On a carport roof that falls at 7°, rain runs down U-shaped side gutters, 120 mm wide outside and 93 or 96 mm high, and this part catches the low end of one and leads its water through the 1.5 mm wall of a level cross gutter or of a drain box. Measured from the wall's outer face and the cross gutter's underside, the side gutter ends 6 mm before the wall with its floor 1.5 mm up, rests here with about 26 N, needs 0.5 mm at each side for paint and sealant, and may end up a few millimetres further in or out; the cross gutter's wall meets its floor in an outside radius of 11.5 mm, and its upper fold starts 94.5 mm up. Up to 0.27 l/s passes, outdoors for many years, and 1200 are needed a year.

The side gutter has to lie in something that holds it, passes its water on and doesn't fix its length. A short open trough does this. I fold it from 1.5 mm galvanised sheet, like the wall that it is welded into, then prime and powder coat it, because welding burns the zinc off.

It is 124 mm wide outside and 121 mm inside, which leaves 0.5 mm on each side of the gutter. Its floor is 1.5 mm thick, so the gutter lies flat on it. It reaches 50 mm out from the wall, so the gutter laps 44 mm and can still shift. Inward it runs on for 11.5 mm: in a cross gutter that bridges the round corner and meets the flat floor, and in a drain box the water drips clear of the wall. The sides are 80 mm high, which leaves 14.5 mm of straight wall between the opening and the cross gutter's upper fold.

The part in CadQuery (millimetres):

```python
"""Gutter inlet. The low end of a side gutter lies in it, and may end up a few millimetres further in or out."""

import cadquery as cq

GUTTER_R = 10
GUTTER_T = 1.5
RUN_W = 120
LAP_GAP = 0.5  # at a lap's walls, for coats and sealant
INLET_W = RUN_W + 2 * (GUTTER_T + LAP_GAP)
SPIGOT_H, SPIGOT_L = 80, 50


def trough_block(width, floor, radius):
    """Block from floor to rim over the inlet's whole length, its two lower long edges rounded."""
    return (
        cq.Workplane("XY", origin=(0, -GUTTER_R - GUTTER_T, floor))
        .box(width, SPIGOT_L + GUTTER_R + GUTTER_T, SPIGOT_H - floor, centered=(True, False, False))
        .edges("|Y and <Z")
        .fillet(radius)
    )


width = INLET_W

stub = trough_block(width, 0, 2 * GUTTER_T).cut(trough_block(width - 2 * GUTTER_T, GUTTER_T, GUTTER_T))

result = stub
```
